- Charging contact on a robot's nose. It drives against a dock's pad and carries 20 A.
- The dock fixes the face at 112 x 15 mm.
- Datum: the bar's back, which rests in a plastic insulator.
- The insulator's rim stands 3.5 mm above that back; the contact face must be well clear of it.
- Two M4 screws come from behind at ±36 along the bar and reach 5 mm into it. They also bring the current, through brass sleeves.
- No screw may show or touch the pad.
- Docking is never quite straight, so ends must not catch.
- Damp air, cleaning agents, frequent rubbing.
- Two to a robot, 400 a year.

Brass C360 conducts well and mills and taps easily. The section is 15 x 10 mm, so 20 A is only 0.13 A/mm² and heating in the bar is negligible.

The 10 mm thickness serves the screws and the pad. Blind holes 7.5 mm deep take 5 mm of M4 thread and leave the contact face unbroken. The face also stands 6.5 mm above the insulator's rim, so a slightly crooked dock still touches metal first.

Both ends are rounded to 5 mm at the front, which lets a pad ride on from the side. The profile is milled, then the holes are tapped in the back. Tumbling takes off the burrs before 8 microns of nickel go on against tarnish and wear.

The model, in build123d:

```python
"""Contact bar. z = 0 is its back."""

from build123d import *

BAR_SIZE = (112, 15)
Z = Vector(0, 0, 1)


def rod(d, start, way, length):
    return Solid.make_cylinder(d / 2, length, Plane(start, z_dir=way))


BAR_STUD_X = 36


def mirrored(x, *rest):
    return [(x, *rest), (-x, *rest)]


def bores(d, starts, way, length):
    return [rod(d, start, way, length) for start in starts]


BAR_THICK = 10
BAR_BORE = 7.5

with BuildPart() as part:
    with BuildSketch(Plane.XZ) as section:
        with Locations((0, BAR_THICK / 2)):
            Rectangle(BAR_SIZE[0], BAR_THICK)
        fillet(section.vertices().group_by(Axis.Y)[-1], 5)
    extrude(amount=BAR_SIZE[1] / 2, both=True)
    add(bores(4, mirrored(BAR_STUD_X, 0, 0), Z, BAR_BORE), mode=Mode.SUBTRACT)

result = part.part
```
